Infrared lamps and receivers sit behind the bumper of a round cleaning robot. We need the window that covers them, looks dark and takes the knocks.

Datum: the robot's upright axis and the floor. The bumper's face leans in from radius 165 mm at height 28.5 to 161.5 at height 70. It has a bed 0.8 mm deep and 28.3 high, centred at height 44.8. The bed's ends are round, with centres 23.9 mm ahead of the axis on each side. The window goes on from straight ahead and may stand up to 2 mm proud.

Four pairs of 6 mm square light tunnels end on its back at height 52, at bearings of 11 and 29 degrees to each side. A wall sensor looks out through a hole 9 wide and 10 high at 54.6 degrees left, height 40.5. It needs an uncovered view that opens toward straight left.

The robot, 2.8 kg, hits furniture at 0.27 m/s. 100,000 a year.

The window has to pass infrared, hide what's behind it and survive about 0.1 J (½ x 2.8 x 0.27²) at each bump, many times a day. I mould it in polycarbonate, tinted dark to the eye and clear to infrared; it's much tougher than acrylic.

The base is 28 mm high, which leaves 0.15 all round in the bed. It fills the 0.8 depth and stands 0.5 proud, so it's 1.3 thick. A band 21 mm high is raised to 1.2 proud, which makes the middle 2.0 thick. That band is the part furthest out, so furniture meets the thick section and not the rim. Both steps have 0.45 bevels, so no sharp edge catches.

The piece wraps less than half way round the robot, so it slides on from the front without being spread. The wall sensor gets a real hole: its front side is square and its rear side flares toward straight left.

The model, in build123d:

```python
"""Window. Dark to the eye and clear to infrared."""

import math
from build123d import *

ADD, CUT, KEEP = Mode.ADD, Mode.SUBTRACT, Mode.INTERSECT
DRAFT = 1.0
FAR = 200  # beyond the body
BODY_R = 165
SHOULDER_Z = 70
SEAM_Z = 28.5
SHOULDER_R = 161.5
BUMPER_T = 2.2
WINDOW_Z, WINDOW_H, WINDOW_A, WINDOW_SUNK, WINDOW_PROUD = 44.8, 28, 81.6, 0.8, 0.5
BAND_H, BAND_A, BAND_PROUD, WINDOW_EDGE = 21, 78, 1.2, 0.45
PORT_A, PORT_Z, PORT_W, PORT_H = 54.6, 40.5, 9, 10


def polar(r, angle):
    return r * math.cos(math.radians(angle)), r * math.sin(math.radians(angle))


def lean(height, draft=DRAFT):
    """How far a drafted wall moves over that height."""
    return height * math.tan(math.radians(draft))


def wall_r(z):
    """The white wall's outer radius at a height."""
    return BODY_R - (BODY_R - SHOULDER_R) * (z - SEAM_Z) / (SHOULDER_Z - SEAM_Z)


def outline(points, r=0):
    """A polygon with corners of radius r; a third number gives a corner its own radius."""
    corners = [p[:2] for p in points]
    area = sum(a[0] * b[1] - b[0] * a[1] for a, b in zip(corners, corners[1:] + corners[:1]))
    with BuildSketch() as sketch:
        Polygon(*(corners if area > 0 else corners[::-1]), align=None)
        for point in points:
            if radius := point[2] if len(point) > 2 else r:
                fillet(sketch.vertices().sort_by_distance((*point[:2], 0))[0], radius)
    return sketch.sketch


def bar(a, b, width):
    """A round-ended bar between two centres."""
    with BuildSketch() as sketch:
        SlotCenterPoint(((a[0] + b[0]) / 2, (a[1] + b[1]) / 2), b, width)
    return sketch.sketch


def turned(shape, angle, at=(0, 0)):
    return Pos(*at) * Rot(0, 0, angle) * shape


def across(y=0):
    """The plane through y whose sketches are drawn in x and z; its normal points to -y."""
    return Plane.XZ.offset(-y)


def drawn(shape, z0, z1, draft=0, on=Plane.XY):
    """The solid that a sketch sweeps from z0 to z1, narrowing by the draft on its way."""
    with BuildPart() as tool:
        extrude([f if f.normal_at().Z > 0 else -f for f in shape.faces()], abs(z1 - z0), taper=draft)
    return on.location * Pos(0, 0, z0) * (tool.part if z1 > z0 else tool.part.mirror(Plane.XY))


def prism(shape, z0, z1, draft=0, mode=ADD, on=Plane.XY):
    add(drawn(shape, z0, z1, draft, on), mode=mode)


def spun(profile, a0=0, a1=360, at=(0, 0)):
    """The solid that a profile of (radius, z) sweeps about an upright axis."""
    section = Plane.XZ * outline(profile)
    with BuildPart() as tool:
        revolve(section, Axis.Z, a1 - a0)
    return turned(tool.part, a0, at)


def wall_layer(inner, outer):
    """A layer of the leaning wall, measured outward from its face."""
    low, high = SEAM_Z + 1, SHOULDER_Z - 4
    return spun([(wall_r(low) + inner, low), (wall_r(low) + outer, low), (wall_r(high) + outer, high), (wall_r(high) + inner, high)], -89, 89)


def window_patch(height, angle, inner, outer):
    """A round-ended band of that layer; angle is the bearing of its end centres."""
    with BuildPart() as patch:
        prism(bar((polar(wall_r(WINDOW_Z), angle)[0], WINDOW_Z), (FAR, WINDOW_Z), height), -FAR, FAR, on=across())
        add(wall_layer(inner, outer), mode=KEEP)
    return patch.part


def port():
    """The wall sensor's square aperture; its rear side runs straight out to the left, the way the sensor looks."""
    inner, half = wall_r(PORT_Z) - BUMPER_T, PORT_W / 2
    plan = outline([(inner - 0.7, -half), (inner + 6, -half), (inner + 6, half + lean(6.7, 91 - PORT_A)), (inner - 0.7, half)])
    return drawn(turned(plan, PORT_A), PORT_Z - PORT_H / 2, PORT_Z + PORT_H / 2)


with BuildPart() as window:
    for patch in (window_patch(WINDOW_H, WINDOW_A, -WINDOW_SUNK, WINDOW_PROUD), window_patch(BAND_H, BAND_A, 0, BAND_PROUD)):
        add(patch.chamfer(WINDOW_EDGE, None, patch.faces().sort_by(SortBy.AREA)[-1].edges()))
    add(port(), mode=CUT)

result = window.part
```
